Four ferrite arc magnets are bonded inside a steel motor barrel of 138 mm bore. Each is 35 mm long, reaches in to a 114 mm bore and spans 68 degrees, which leaves four gaps of 22 degrees. One of these parts goes into each gap, spaces the magnets evenly and presses them against the barrel while the adhesive sets, then stays there for good. It must keep clear of a 112 mm rotor and take as little as possible of the 0.75 mWb that each pole gives. With four to a motor, we need 20,000 a year.

A solid block would space the magnets but not push them, and if it were steel it would lead flux from pole to pole. A hairpin of 1.6 mm spring wire does both jobs: its single crossing has 2 mm² of section, which saturates at about 4 µWb, or 0.5% of a pole. Each pole has a clip on either side, so it loses about 1% at most.

The legs lie 24.5 mm apart, centre to centre, against the barrel's wall and the magnets' side faces. They are bent wider than this, to stand 15 degrees apart when free, and squeezed in, so they spread and wedge the magnets apart. The program draws the clip squeezed, with its legs parallel; one bent to that shape would not push. Each leg is straight for 18 mm, and a half circle of 12.25 mm radius joins them, so there is no tight bend to crack. The whole clip is 31 mm long and stays within the magnets' 35. It lies near the wall, about 10 mm from the rotor.

The part in CadQuery (millimetres):

```python
"""Magnet clip, drawn as squeezed into its gap; free, its legs stand 15 degrees apart. A hairpin in the YZ plane, with its bend toward -Z."""

import cadquery as cq

MAGNET_CLIP_WIRE = 1.6
MAGNET_CLIP_BEND = 12.25
MAGNET_CLIP_LEG = 18

path = (
    cq.Workplane("YZ")
    .moveTo(MAGNET_CLIP_BEND, MAGNET_CLIP_LEG)
    .lineTo(MAGNET_CLIP_BEND, 0)
    .threePointArc((0, -MAGNET_CLIP_BEND), (-MAGNET_CLIP_BEND, 0))
    .lineTo(-MAGNET_CLIP_BEND, MAGNET_CLIP_LEG)
)

result = (
    cq.Workplane("XY", origin=(0, MAGNET_CLIP_BEND, MAGNET_CLIP_LEG))
    .circle(MAGNET_CLIP_WIRE / 2)
    .sweep(path)
)
```
